This plate is the backbone of a small quadcopter: it carries everything else. Datum: its centre, nose toward -y.

- Four motors on top at (±49.5, ±49.5), each on four M2 screws from below on a 9 mm circle, along x and y. The turning shaft end and a 3 mm clip lie within 0.5 mm of the mounting face.
- Circuit boards on M2 screws at (±12.75, ±12.75); roof on M2.5 bolts at (±14.5, ±22). Both go in from below, where a soft battery pack presses, so no head may stand proud.
- A battery strap, 10 x 1 mm, crosses the top and goes down at x = ±13, y = 0.
- Three 1.4 mm leads run from each motor toward the centre.

Each motor lifts 2.2 N. A knock of 80 N upward at one motor must leave no bend. Keep it light. It flies in dry weather. We need 400 a year.

The 80 N knock decides material and section. Body and arms are one flat piece, routed from 3 mm 7075-T6 and anodised, so no joint sits at an arm's root.

Each arm is 6.5 mm wide. From root to motor is 42 mm, so 80 x 42 / (6.5 x 3² / 6) gives about 345 MPa, against a yield near 500. Thrust alone gives under 10 MPa.

The arms widen into lobed pads, 22.6 mm across, round the motor screws. A 4.2 mm hole under each shaft clears its end and clip.

The eight holes above the pack have 90° countersinks, 4.5 and 5.6 mm across, which leave at least 1.5 mm of straight hole in the plate. The strap has two slots of 13 x 2.6 mm. An 11 mm square window under the boards saves mass. The top outer edge is broken by 0.3 mm. So are the strap slots' rims, top and bottom: the strap that holds the pack pulls over them, and would fray on sharp ones. Four ears carry the roof bolts, and each has a further 2.2 mm hole.

The part in build123d (millimetres):

```python
"""Bottom plate."""

from math import radians, sin, sqrt, tan
from build123d import *

DIAGONAL = 140
ARM_W = 6.5
PLATE_T = 3
BODY_X = 18.7  # half the body's width
POST_X, POST_Y, BOLT_HOLE = 14.5, 22, 2.7
BOLT_D = 2.5
SUNK_HEADS = {2: (4.5, 1.25, 1.3), BOLT_D: (5.6, 1.55, 1.5)}  # ISO 10642 by thread: diameter, height, key; flush with the plate above the pack
EAR_Y, EAR_HALF, EAR_HOLE_Y = 30, 2.9, 27
NOTCH_Y = 20.5  # front and rear edge of the bottom plate, between its ears
M2_HOLE, SHAFT_RELIEF = 2.2, 4.2
STRAP_X, STRAP_SLOT_W, STRAP_SLOT_L = 13.5, 2.6, 13
WINDOW = 11  # lightening window under the boards
EDGE_BREAK = 0.3
PAD_CORNERS = [(-15, ARM_W / 2, 25), (-3.2, 7.6, 2), (-1.7, 11.3, 1.5), (1.4, 11.3, 1.5), (3, 7.7, 1.5), (8, 8, 2), (7.7, 3, 1.5), (11.3, 1.6, 1.5)]
REACH = DIAGONAL / 2
MOTOR_XY = REACH / sqrt(2)
MOTOR_PCD = 9
STACK = 25.5
SIDES = [(1, -1), (-1, -1), (-1, 1), (1, 1)]


def rounded_outline(corners):
    """A face of lines and arcs through corners (x, y, radius)."""
    arcs = []
    for before, (x, y, r), after in zip(corners[-1:] + corners, corners, corners[1:] + corners[:1]):
        p = Vector(x, y)
        a, b = (Vector(*before[:2]) - p).normalized(), (Vector(*after[:2]) - p).normalized()
        half = radians(a.get_angle(b)) / 2
        arcs.append(Edge.make_three_point_arc(p + a * r / tan(half), p + (a + b).normalized() * (r / sin(half) - r), p + b * r / tan(half)))
    face = Face(Wire([e for a, b in zip(arcs, arcs[1:] + arcs[:1]) for e in (a, Edge.make_line(a @ 1, b @ 0))]))
    return face if face.normal_at().Z > 0 else -face


def on_arm(along, across, side=1, end=1):
    """x and y of a point on an arm; across counts toward the craft's side."""
    return side * (along + across) / sqrt(2), end * (along - across) / sqrt(2)


def bottom_outline():
    root, ear = ARM_W / sqrt(2), POST_X + EAR_HALF
    pad = [(u, v, r) for u, v, r in PAD_CORNERS] + [(u, -v, r) for u, v, r in PAD_CORNERS[::-1]]
    quarter = [(BODY_X, BODY_X - root, 3), *[(*on_arm(REACH + u, v), r) for u, v, r in pad], (ear, ear + root, 1.3),
               (ear, EAR_Y, 2.8), (POST_X - EAR_HALF, EAR_Y, 2.8), (POST_X - EAR_HALF - 1, NOTCH_Y, 5)]
    rear = quarter + [(-x, y, r) for x, y, r in quarter[::-1]]
    return rounded_outline(rear + [(-x, -y, r) for x, y, r in rear])


def stack_holes():
    return [(sx * STACK / 2, sy * STACK / 2) for sx, sy in SIDES]


def post_holes():
    return [(sx * POST_X, sy * POST_Y) for sx, sy in SIDES]


def bottom_holes():
    """Places of the bottom plate's holes by diameter."""
    motor = [(sx * MOTOR_XY + dx * MOTOR_PCD / 2, sy * MOTOR_XY + dy * MOTOR_PCD / 2) for sx, sy in SIDES for dx, dy in ((1, 0), (0, 1), (-1, 0), (0, -1))]
    four = lambda x, y: [(sx * x, sy * y) for sx, sy in SIDES]
    return {M2_HOLE: motor + stack_holes() + four(POST_X, EAR_HOLE_Y), BOLT_HOLE: post_holes(), SHAFT_RELIEF: four(MOTOR_XY, MOTOR_XY)}


def countersinks():
    """Hole, countersink and places, on the bottom plate's underside."""
    return [(M2_HOLE, SUNK_HEADS[2][0], stack_holes()), (BOLT_HOLE, SUNK_HEADS[BOLT_D][0], post_holes())]


def bottom_openings():
    with BuildSketch() as openings:
        with GridLocations(2 * STRAP_X, 0, 2, 1):
            SlotOverall(STRAP_SLOT_L, STRAP_SLOT_W, rotation=90)
        RectangleRounded(WINDOW, WINDOW, 2.5, rotation=45)
    return openings.sketch


outline, openings = bottom_outline(), bottom_openings()
with BuildPart() as plate:
    extrude(outline, amount=PLATE_T)
    chamfer(plate.faces().sort_by(Axis.Z)[-1].edges(), EDGE_BREAK)
    extrude(openings, amount=PLATE_T, mode=Mode.SUBTRACT)
    rims = [e for face in plate.faces().filter_by(Axis.Z) for rim in face.inner_wires() for e in rim.edges() if abs(e.center().X) > STRAP_X - STRAP_SLOT_W]
    chamfer(rims, EDGE_BREAK)  # the strap pulls over its slots' rims, top and bottom
    for d, places in bottom_holes().items():
        with Locations(*places):
            Hole(d / 2)
    for d, head, places in countersinks():
        with Locations(*[Plane((x, y, 0), z_dir=(0, 0, -1)) for x, y in places]):
            CounterSinkHole(d / 2, head / 2, PLATE_T, 90)

result = plate.part
```
